Background: the floor of a tiny gearbox in a flying toy. It holds the motor and the lower ends of two spindles.

Datum: mast axis, z = 0 at the motor's front face, z up.
- Motor: 7 mm can below z = 0 at (0, −7.3). It runs hot and stalls at 1.5 mN m. Its pinion, 3.5 mm over the teeth, passes upward.
- Rotor shaft: 1.2 mm steel on the mast, its end at z −0.8, turning at up to 2,600 rpm.
- Nylon gear at (4.76, −3.40), on a 1 mm pin pressed 2.8 mm deep, whose top fits a hole in the gear frame. Its pressed end is knurled to 1.1 mm. The gear's stop face is at z 1.05; its wheel is 9.95 mm across, from z 1.2 up.
- Gear frame: two posts, 2.2 mm across, end at z 0.8 at ±(5.46, 3.15), with 1 mm screws from below. The frame must be located sideways.
- Gear centres must hold in damp and heat.
- Light; 300,000 a year.

Centres and press fits that must survive damp rule out nylon, which swells. Acetal takes up little water, and it also makes a good bearing for the steel shaft and for the nylon gear's stop face. It is injection moulded, parted at the underside of the floor.

The floor is 0.8 mm thick. The motor is pressed into a socket 3.6 mm deep, bored 6.92 mm for the 7 mm can, with a lead-in. A 3.9 mm hole lets the pinion through.

The shaft's foot runs in a blind 1.28 mm bore, 1.6 mm deep. A keel 1.1 mm wide and 1.9 mm deep runs beneath it along the line of the posts, and stiffens the thin floor where the shaft stands.

A collar around the post at (−5.46, −3.15) locates the frame. The other post has none: a collar of 1.86 mm radius, 6.6 mm from the gear's pin, would cut into the wheel's 4.98 mm radius. There the gear pin does the locating instead.

The model, in build123d:

```python
"""Motor mount. The floor of the gearbox. Below are the motor's socket, the compound pin's boss and the keel under the shaft's foot bearing; above, a seat for one post."""

import math
from build123d import *

UP = (Align.CENTER, Align.CENTER, Align.MIN)
DOWN = (Align.CENTER, Align.CENTER, Align.MAX)
FINE_DRAFT = 0.6
ACETAL_WALL = 0.8
BOSS_WALL = 0.7
LEAD_IN = 0.3
LEAD_FLARE = 0.2
MODULE = 0.3
PINION, WHEEL, SMALL_GEAR, IDLER, OUTPUT_GEAR = (9, 0.54, 3.5, 2.15), (32, 0.31, 9.95, 8.55), (9, 0.54, 3.5, 2.05), (14, 0.43, 4.9, 3.45), (30, 0.31, 9.4, 7.9)
PINION_TEETH, WHEEL_TEETH, SMALL_TEETH, IDLER_TEETH, OUTPUT_TEETH = (gear[0] for gear in (PINION, WHEEL, SMALL_GEAR, IDLER, OUTPUT_GEAR))
END_FLOAT, RUNNING, JOURNAL_PLAY = 0.15, 0.12, 0.08  # teeth, pins, bush, journals and thrust faces run in silicone grease
MOTOR_PRESS = 0.08
KNURL_PRESS = 0.02
WHEEL_Z = 1.2
FIRST_CENTRES, OUTPUT_CENTRES = MODULE * (PINION_TEETH + WHEEL_TEETH) / 2, MODULE * (SMALL_TEETH + OUTPUT_TEETH) / 2
IDLER_CENTRES, IDLER_OUT = 3.6, 6.55  # from the compound gear, and from the mast. Moulds are tuned until all centres are within 0.02
MOTOR_OUT = 7.3
COMPOUND_ANGLE = math.degrees(math.acos((OUTPUT_CENTRES ** 2 + MOTOR_OUT ** 2 - FIRST_CENTRES ** 2) / (2 * OUTPUT_CENTRES * MOTOR_OUT))) - 90
IDLER_ANGLE = COMPOUND_ANGLE - math.degrees(math.acos((OUTPUT_CENTRES ** 2 + IDLER_OUT ** 2 - IDLER_CENTRES ** 2) / (2 * OUTPUT_CENTRES * IDLER_OUT)))
POST_OUT, POST_ANGLE = 6.3, 30
MAST_AT, MOTOR_AT = (0, 0), (0, -MOTOR_OUT)
COMPOUND_AT, IDLER_AT, *POSTS = ((r * math.cos(math.radians(a)), r * math.sin(math.radians(a)))
                                 for r, a in ((OUTPUT_CENTRES, COMPOUND_ANGLE), (IDLER_OUT, IDLER_ANGLE), (POST_OUT, POST_ANGLE), (-POST_OUT, POST_ANGLE)))
PIN_D = 1
PIN_BOSS_D = 2.5
PIN_SEAT = 2.8
FOOT_Z, KEEL_DEEP, KEEL_T, KEEL_L = -0.8, 1.9, 1.1, 9.8  # the floor of the shaft's foot bearing, and the rib that carries it to the posts
SHAFT_D = 1.2
POST_D = 2.2
POST_SEAT_H = 0.8
DECK_W = 2.4
MOTOR_SOCKET_L, MOTOR_LEAD_IN, PINION_HOLE_D = 3.6, 0.4, 3.9
MOTOR_D = 7
SMALL_SCREW = (1, 3.5)
CLEAR = 0.15
PAST = 1


def seat(d, depth):
    """A blind hole down from z = 0, with its lead-in."""
    with BuildPart() as hole:
        with BuildSketch(Plane.XZ):
            Polygon((0, 0), (0, -depth), (d / 2, -depth), (d / 2, -LEAD_IN), (d / 2 + LEAD_FLARE, 0), align=None)
        revolve(axis=Axis.Z)
    return hole.part


socket, post_seat, boss_top = MOTOR_D / 2 + ACETAL_WALL, POST_D + RUNNING, WHEEL_Z - END_FLOAT
with BuildPart() as mount:
    with BuildSketch():
        SlotCenterToCenter(2 * POST_OUT, DECK_W, rotation=POST_ANGLE)
        Rectangle(DECK_W, MOTOR_OUT, align=(Align.CENTER, Align.MAX))
        Polygon(MAST_AT, MOTOR_AT, COMPOUND_AT, align=None)
        with Locations(POSTS[1]):
            Circle(post_seat / 2 + BOSS_WALL)
        with Locations(MOTOR_AT):
            Circle(socket)
        Circle(SHAFT_D / 2 + ACETAL_WALL)
    extrude(amount=ACETAL_WALL, dir=(0, 0, 1))
    with BuildSketch(), Locations(MOTOR_AT):
        Circle(socket)
    extrude(amount=MOTOR_SOCKET_L, dir=(0, 0, -1), taper=FINE_DRAFT)
    with BuildSketch():
        SlotOverall(KEEL_L, KEEL_T, rotation=POST_ANGLE)
        Rectangle(ACETAL_WALL, MOTOR_OUT - MOTOR_D / 2, align=(Align.CENTER, Align.MAX))
        Circle(SHAFT_D / 2 + ACETAL_WALL)
    extrude(amount=KEEL_DEEP, dir=(0, 0, -1))
    with Locations((*COMPOUND_AT, boss_top)):
        Cylinder(PIN_BOSS_D / 2, PIN_SEAT + ACETAL_WALL, align=DOWN)
        add(seat(PIN_D - KNURL_PRESS, PIN_SEAT), mode=Mode.SUBTRACT)
    with Locations((*MOTOR_AT, -MOTOR_SOCKET_L)):
        Cylinder((MOTOR_D - MOTOR_PRESS) / 2, MOTOR_SOCKET_L, align=UP, mode=Mode.SUBTRACT)
        Cone(MOTOR_D / 2 + LEAD_FLARE, (MOTOR_D - MOTOR_PRESS) / 2, MOTOR_LEAD_IN, align=UP, mode=Mode.SUBTRACT)
        Cylinder(PINION_HOLE_D / 2, MOTOR_SOCKET_L + PAST, align=UP, mode=Mode.SUBTRACT)
    with Locations((*POSTS[1], ACETAL_WALL + POST_SEAT_H)):
        Cylinder(post_seat / 2 + BOSS_WALL, POST_SEAT_H, align=DOWN)
        add(seat(post_seat, POST_SEAT_H), mode=Mode.SUBTRACT)
    with Locations(*POSTS):
        Cylinder((SMALL_SCREW[0] + CLEAR) / 2, ACETAL_WALL, align=UP, mode=Mode.SUBTRACT)
    with Locations((0, 0, ACETAL_WALL)):
        add(seat(SHAFT_D + JOURNAL_PLAY, ACETAL_WALL - FOOT_Z), mode=Mode.SUBTRACT)

result = mount.part
```
